Each end of a sliding carriage needs a cap that pushes chips and paper dust off the track and holds an oiled felt, 20.4 mm wide, 3.2 mm high and 1.5 mm thick, against it. Heights are from the cylinder's axis: the track is at 26.5 mm, and the carriage's end face is 23 mm wide and reaches from 28 to 48 mm. The carriage is hollow below. Its groove is 18 mm wide, free from 29.6 to 36 mm, except for a central rib 11.3 mm wide whose underside is at 34.5 mm. A notch 1 mm deep and 3 mm long crosses the rib, starting 6.3 mm from the end face. Fitters must be able to prise the part off. The carriage runs at up to 1 m/s; 10,000 parts a year.

A part that snaps on and off calls for a springy plastic, so it is moulded in acetal. The plate is 22 mm wide and 2 mm thick, inside the carriage's outline.

At the bottom it thickens to a 3 mm lip, 0.6 mm above the track: low enough to push chips, high enough not to rub. A slot 1.3 mm wide squeezes the 1.5 mm felt and holds it without glue. The slot's roof is placed so that the felt presses on the track by 0.35 mm.

Two prongs, 6 mm long, fit the groove's flanks with 0.05 mm of play and keep the piece square. A tab 8.6 mm wide and 1.2 mm thick runs under the rib. Its barb bends it 0.6 mm on the way in: over 6.9 mm that is a little over 2 % of strain. The barb's back slopes at 50 degrees, so a firm pull frees it.

The part in CadQuery (millimetres):

```python
"""Carriage end piece. x = 0 lies on the carriage's end; the lip pushes chips aside and holds the felt."""

import math
import cadquery as cq

MOULD_DRAFT = 0.6
BARREL_W = 53
TOP = BARREL_W / 2
CHEEK_GAP = 11.9
CHEEK_TOP = 35.7
CARRIAGE_Z = 28
CARRIAGE_TOP = 48
RELIEF_DEPTH = 0.25
RIB_Z = 34.5
CHEEK_PLAY = 0.3
LUG_POCKET_W = 3
SNAP_AT = 6.3
SNAP_W = 3
SNAP_PLAY = 0.05
SNAP_BARB = 0.7
SNAP_BACK_ANGLE = 50
END_PIECE_W, END_PIECE_T, LIP_T, LIP_H, LIP_GAP = 22, 2, 3, 3.2, 0.6
FELT_W = 20.4
FELT_H = 3.2
FELT_PRESS = 0.35
FELT_SLOT_W = 1.3
PRONG_L, PRONG_T, PRONG_PLAY, TAB_W, TAB_T = 6, 1.2, 0.1, 8.6, 1.2
TAB_Z, FELT_TOP = RIB_Z - 0.1 - TAB_T / 2, TOP - FELT_PRESS + FELT_H
SLIDE_RIB_H = 1.6
GROOVE_TOP = CHEEK_TOP + CHEEK_PLAY
GROOVE_OUT = CHEEK_GAP / 2 + LUG_POCKET_W + 0.05


def slope(degrees):
    return math.tan(math.radians(degrees))


def drafted(sketch, bottom, top):
    """A body that narrows up and down from the parting plane."""
    plan = cq.Workplane("XY", origin=(0, 0, parting)).placeSketch(sketch)
    upper = plan.extrude(top - parting, taper=MOULD_DRAFT)
    lower = plan.extrude(bottom - parting, taper=MOULD_DRAFT)
    return upper.union(lower)


def end_piece_front():
    """The corners of the end piece's outer face, from its top down to the lip."""
    top, lip = CARRIAGE_TOP - RELIEF_DEPTH, TOP + LIP_GAP + LIP_H
    root = lip + LIP_T - END_PIECE_T
    return [(END_PIECE_T - (top - root) * slope(MOULD_DRAFT), top), (END_PIECE_T, root), (LIP_T, lip)]


parting, flank, low, top = TAB_Z, GROOVE_OUT - 0.05, TOP + LIP_GAP, CARRIAGE_TOP - RELIEF_DEPTH

plate = cq.Sketch().push([(LIP_T / 2, 0)]).rect(LIP_T, END_PIECE_W).reset().vertices().fillet(0.4)
piece = drafted(plate, low, top)

front = end_piece_front()
root_x, root_z = front[1]
relief = (
    cq.Workplane("XZ")
    .polyline([(LIP_T + 1, top), *front])
    .close()
    .extrude(END_PIECE_W, both=True)
    .edges(cq.selectors.NearestToPointSelector((root_x, 0, root_z)))
    .fillet(1)
)
felt_slot = cq.Workplane("XY", origin=(LIP_T / 2, 0, FELT_TOP - FELT_H)).box(
    FELT_SLOT_W, FELT_W, FELT_H, centered=(True, True, False)
)
piece = piece.cut(relief).cut(felt_slot)

# prongs in the carriage's grooves
near, far = flank - PRONG_T, flank
plan = [
    (END_PIECE_T / 2, near),
    (END_PIECE_T / 2, far),
    (1 - PRONG_L, far),
    (-PRONG_L, far - 0.4),
    (-PRONG_L, near),
]
prong = drafted(
    cq.Sketch().polygon([*plan, plan[0]]),
    CARRIAGE_Z + SLIDE_RIB_H + PRONG_PLAY,
    GROOVE_TOP - 0.3,
)
piece = piece.union(prong).union(prong.mirror("XZ"))

under, over, catch, tip = parting - TAB_T / 2, parting + TAB_T / 2, -SNAP_AT - SNAP_PLAY, -SNAP_AT - SNAP_W + 0.2
crest = catch - SNAP_BARB / slope(SNAP_BACK_ANGLE)  # snap tab; the barb's back is a ramp, so that it is prised off with about 35 N
tab = (
    cq.Workplane("XZ")
    .polyline([
        (END_PIECE_T / 2, under),
        (tip, under),
        (tip, over - 0.2),
        (crest - 0.5, over + SNAP_BARB),
        (crest, over + SNAP_BARB),
        (catch, over),
        (END_PIECE_T / 2, over),
    ])
    .close()
    .extrude(TAB_W / 2, both=True)
)

result = piece.union(tab)
```
